- A belt guard is open at one end, so that it can slide over the pulleys. This part closes that end, and comes off whenever the belt is changed.
- Datums: the axis of a turning 20 mm shaft, and the face of the motor plate on which the guard stands.
- The guard's open end is 42 mm from the axis. Its front is 49.5 mm from the plate's face, and it is 87 mm high, centred on the axis.
- A slot 26 mm high runs in the guard's front from the shaft to the open end, and must be covered as far as the shaft allows.
- The motor plate is 8 mm thick. Its edge is 44 mm from the axis and has two M4 threads at mid-thickness, 25 mm above and below the axis.
- Behind the motor plate, 2 mm from it, is a welded pad. It lies from 33 to 53 mm above the axis and reaches 65 mm to either side.
- The machine shakes; hands and loose cable must stay out.
- 40 a year.

Two openings meet at one corner, the guard's end and the slot in its front, so a single bent angle covers both. It is 3 mm steel, laser-cut, bent once and painted, and stiff enough to be held along one edge only.

The long leg lies on the motor plate's edge, with two 4.5 mm holes for M4 screws, and runs forward past the guard's end with 2 mm between them. The short leg turns in across the front, 1 mm clear of the guard. Neither touches, so nothing rattles and the angle lifts off without disturbing the guard.

The long leg reaches 0.5 mm behind the plate and clears the welded pad there by 1.5 mm. A leg 1 mm longer would clear it by only 0.5 mm, which is less than welding holds. From the holes' centres to the edge there are 4.5 mm.

The short leg stops 13 mm from the axis, which leaves 3 mm to the turning shaft. The height of 84 mm covers the guard's opening. For a new belt, two screws come out and the angle comes off; then the guard too is unscrewed and slid off the pulleys, as the belt can't pass its front.

The part in FreeCAD (millimetres):

```python
"""Belt guard angle. Closes the guard's open end and its slot. It screws to the motor plate's edge, and comes off for a new belt."""

import FreeCAD as App
import Part
from FreeCAD import Vector
import math

RIGHT = Vector(1, 0, 0)


def row(count, pitch):
    """Evenly spaced places about 0."""
    return [(k - (count - 1) / 2) * pitch for k in range(count)]


CLEAR = {3: 3.4, 4: 4.5, 5: 5.5, 6: 6.6, 8: 9, 10: 11, 12: 13}  # ISO 273
CAP_T = 3
PANEL_T = 1.5
SHAFT_D = 20
MOTOR_PLATE_T = 8
BELT_GUARD_U = (-190, 42)
BELT_GUARD_D = 48
BELT_GUARD_H = 84
MOTOR_PLATE_END, GUARD_ANGLE_SCREWS = BELT_GUARD_U[1] + 2, row(2, 50)
SHAFT_SLOT = SHAFT_D + 6

end, front = MOTOR_PLATE_END, -BELT_GUARD_D - PANEL_T - 1
top, side = MOTOR_PLATE_T + 0.5, SHAFT_SLOT / 2
bottom = -BELT_GUARD_H / 2

# The section of a bent sheet: inside radius CAP_T, outside radius 2 * CAP_T, about one centre
cx, cy = end - CAP_T, front + CAP_T


def bend(radius):
    """A quarter arc about the bend's centre, from the long leg to the short one."""
    m = radius * math.sqrt(0.5)
    return Part.Arc(
        Vector(cx + radius, cy, bottom),
        Vector(cx + m, cy - m, bottom),
        Vector(cx, cy - radius, bottom),
    ).toShape()


def line(a, b):
    """A straight edge of the section."""
    return Part.LineSegment(Vector(*a, bottom), Vector(*b, bottom)).toShape()


section = Part.Wire([
    line((end, top), (end, cy)),
    bend(CAP_T),
    line((cx, front), (side, front)),
    line((side, front), (side, front - CAP_T)),
    line((side, front - CAP_T), (cx, front - CAP_T)),
    bend(2 * CAP_T),
    line((end + CAP_T, cy), (end + CAP_T, top)),
    line((end + CAP_T, top), (end, top)),
])
part = Part.Face(section).extrude(Vector(0, 0, BELT_GUARD_H))

for z in GUARD_ANGLE_SCREWS:
    part = part.cut(Part.makeCylinder(CLEAR[4] / 2, CAP_T, Vector(end, MOTOR_PLATE_T / 2, z), RIGHT))

result = part
Part.show(result)
```
